We need a small holder that ties a cable bundle down beside a robot joint, so that the bending happens in the free loop and not at the plugs. It stands on a flat seat with one M4 thread, as cast in four places and turned in the fifth; take that thread as the datum, with z up from the seat. The bundle runs along y, 20 mm above the seat. There are two kinds: 21.2 mm across with its middle at x 2, and 16.4 mm across with its middle at x 4.4. One holder must serve both. The ties are standard, 3.6 mm wide and 1.1 mm thick. Moving cables pull with up to 30 N along x. It sits inside a sealed casting where some damp may condense. Each robot takes five, so 6,000 a year.

Both bundles reach x 12.6, so one upright beside them serves both. I put its outer face at x 15. In 1.52 mm sheet its inner face is then at 13.5, 0.9 mm clear of the cables.

Two 5 mm holes at heights 12 and 28 let the tie pass behind the upright and pull the bundle against it. The upright is 36 mm high and 16 mm wide. The foot has one 4.5 mm hole and runs 6 mm past its middle, to support the screw head. The tie's underside is 8.3 mm above the seat, well over a button head that ends at 3.7.

The foot is loaded most, beside the screw head: 30 N × 20 mm over a 16 × 1.52 mm section gives 97 MPa, which DC01 takes. The bracket is laser cut, bent once with a 1.5 mm inner radius, and zinc plated against the damp.

The part in build123d (millimetres):

```python
"""Cable bracket."""

import math
from collections import namedtuple
from functools import cache
from build123d import *

PITCH = {2: 0.4, 3: 0.5, 4: 0.7, 5: 0.8, 6: 1.0, 8: 1.25, 10: 1.5, 12: 1.0}  # M12 is the fine thread of sockets and unions
CLEAR = {2: 2.4, 3: 3.4, 4: 4.5, 5: 5.5, 6: 6.6, 8: 9, 10: 11}
SUNK_HEAD = 2.24  # ISO 10642, in diameters
STOCK = 2
LEAD_IN = 0.5
AXES = {"x": lambda u, v, w: Vector(w, u, v), "y": lambda u, v, w: Vector(u, w, v), "z": lambda u, v, w: Vector(u, v, w)}


def polar(r, degrees, centre=(0, 0)):
    return centre[0] + r * math.cos(math.radians(degrees)), centre[1] + r * math.sin(math.radians(degrees))


def bearings_on(circles):
    """For each circle of an outline: the bearing at which its arc starts, and the arc's sweep."""
    normal = [math.degrees(math.atan2(b[1] - a[1], b[0] - a[0]) - math.acos((a[2] - b[2]) / math.dist(a[:2], b[:2])))
              for a, b in zip(circles, circles[1:] + circles[:1])]
    return [(c, start, (end - start) % 360 if c[2] > 0 else -((start - end) % 360)) for c, start, end in zip(circles, normal[-1:] + normal, normal)]


def arcs(circles):
    """Start, middle and end of the arc that an outline takes from each of its circles, anticlockwise."""
    turns = min(bearings_on(circles), bearings_on(circles[::-1]), key=lambda t: round(sum(abs(sweep) for _, _, sweep in t)))
    return [[polar(r, start + sweep * f, (u, v)) for f in (0, 0.5, 1)] for (u, v, r), start, sweep in turns]


def outline(circles, axis, at):
    if len(circles) == 1:
        u, v, r = circles[0]
        return Wire.make_circle(r, Plane(AXES[axis](u, v, at), AXES[axis](-1, 0, 0), AXES[axis](0, 0, 1)))
    turns = [[AXES[axis](*p, at) for p in arc] for arc in arcs(circles)]
    return Wire([e for a, b in zip(turns, turns[1:] + turns[:1]) for e in (Edge.make_three_point_arc(*a), Edge.make_line(a[2], b[0]))])


def prism(circles, axis, start, end):
    return Solid.extrude(Face(outline(circles, axis, start)), AXES[axis](0, 0, end - start))


def spun(profile, axis="z", centre=(0, 0)):
    """A section of (radius, place) points turned about an axis; a pair of points in a list is an arc through the first to the second."""
    at = lambda p: AXES[axis](centre[0] - p[0], centre[1], p[1])
    ends = [p[1] if isinstance(p, list) else p for p in profile]
    edges = [Edge.make_three_point_arc(at(a), at(b[0]), at(b[1])) if isinstance(b, list) else Edge.make_line(at(a), at(b))
             for a, b in zip(ends, profile[1:] + profile[:1])]
    return Solid.revolve(Face(Wire(edges)), 360, Axis(AXES[axis](*centre, 0), AXES[axis](0, 0, 1)))


def rod(d, axis, start, end, centre=(0, 0), end_d=None):
    return spun([(0, start), (d / 2, start), ((end_d or d) / 2, end), (0, end)], axis, centre)


def on(way, place, point=(0, 0), turn=0):
    """A frame whose z points along way ("+y"), at that place along it; turn is the bearing of its x."""
    axis, sign = AXES[way[1]], int(way[0] + "1")
    return Location(Plane(axis(*point, place), axis(*polar(1, turn), 0), axis(0, 0, sign)))


Flat = namedtuple("Flat", "way circles top floor")
Under = namedtuple("Under", "way d face depth centre bore", defaults=((0, 0), 0))  # a face that looks away from the tool, which may come through a bore
Deep = namedtuple("Deep", "way circles top floor")  # a flat far inside, for a cutter on a long arbor, which comes down in the first circle
Holes = namedtuple("Holes", "way kind d top depth points")  # kind: drill, spot (flat floor), notch (a cone of 90 degrees), sink (for a countersunk screw), tap or ream
Vee = namedtuple("Vee", "way top floor start end")  # a straight groove of 90 degrees, which bevels a step
Slant = namedtuple("Slant", "frame kind d depth")  # a hole along -z of a frame


def drilled_depth(kind, d, depth):
    return depth + {"tap": 2 * PITCH.get(d, 1), "ream": 1}.get(kind, 0)


def pilot(kind, d):
    return {"tap": round(d - PITCH.get(d, 1) + 0.01, 1), "ream": round(d - (0.2 if d <= 13 else 0.5), 1), "sink": CLEAR.get(d)}.get(kind, d)


def point_slope(kind):
    return math.tan(math.radians({"spot": 0, "notch": 45}.get(kind, 20)))


@cache
def hole(kind, d, depth):
    r, low = pilot(kind, d) / 2, -drilled_depth(kind, d, depth)
    floor = [(r, low), (0, low - r * point_slope(kind))]
    if kind == "sink":
        head = SUNK_HEAD * d / 2
        return spun([(0, 1), (head, 1), (head, 0), (r, r - head)] + floor)
    return spun([(0, STOCK + 1), (d / 2, STOCK + 1)] + [(d / 2, -depth), (r, -depth)] * (r < d / 2) + floor)


def removed(cut):
    """The solids that a machined feature takes away."""
    if isinstance(cut, Slant):
        return [cut.frame * hole(cut.kind, cut.d, cut.depth)]
    axis, sign = cut.way[1], int(cut.way[0] + "1")
    if isinstance(cut, (Flat, Deep)):
        return [prism(cut.circles, axis, cut.floor, cut.top)]
    if isinstance(cut, Vee):
        start, end, up = AXES[axis](*cut.start, cut.floor), AXES[axis](*cut.end, cut.floor), AXES[axis](0, 0, cut.top - cut.floor)
        aside = (end - start).normalized().cross(up)
        return [Solid.extrude(Face(Wire.make_polygon([start, start + up + aside, start + up - aside])), end - start)]
    if isinstance(cut, Under):
        return [rod(cut.d, axis, cut.face, cut.face - sign * cut.depth, cut.centre)]
    if isinstance(cut, Holes):
        return [on(cut.way, cut.top, p) * hole(cut.kind, cut.d, cut.depth) for p in cut.points]
    r, inner = cut.d / 2, cut.island / 2
    lead_in = lambda r, way: [(r, cut.mouth - sign * LEAD_IN), (r + way * (LEAD_IN + 0.05), cut.mouth + sign * 0.05), (r, cut.mouth + sign * 0.05)]
    wall = lead_in(r, 1) if cut.mouth is not None and not inner else []
    island = lead_in(inner, -1)[::-1] if cut.mouth is not None and inner else []
    return [spun([(inner, cut.top), *island, (inner, cut.floor), (r, cut.floor), *wall, (r, cut.top)], axis, cut.centre)]


Bracket = namedtuple("Bracket", "wide heel foot high sheet bend screws holes windows cuts", defaults=((), (), ()))
BRACKET_TIES = (12, 28)
CABLE_BRACKET = Bracket(16, 6, 15, 36, 1.52, 1.5, [0], [(0, z, 5) for z in BRACKET_TIES])
b = CABLE_BRACKET

t, x = b.sheet, b.foot
with BuildPart() as bracket:
    with BuildSketch(Plane.XZ) as side:
        Polygon((-b.heel, 0), (x, 0), (x, b.high), (x - t, b.high), (x - t, t), (-b.heel, t), align=None)
        fillet(side.vertices().sort_by_distance((x, 0, 0))[0], b.bend + t)
        fillet(side.vertices().sort_by_distance((x - t - 1, t + 1, 0))[0], b.bend)
    extrude(amount=b.wide / 2, both=True)
    with Locations(*[(0, y) for y in b.screws]):
        Cylinder(CLEAR[4] / 2, 4 * t, mode=Mode.SUBTRACT)
    for circles in [[(y, z, d / 2)] for y, z, d in b.holes] + list(b.windows):
        add(prism(circles, "x", x - t - 1, x + 1), mode=Mode.SUBTRACT)
    for cut in b.cuts:
        add(removed(cut), mode=Mode.SUBTRACT)

result = bracket.part
```
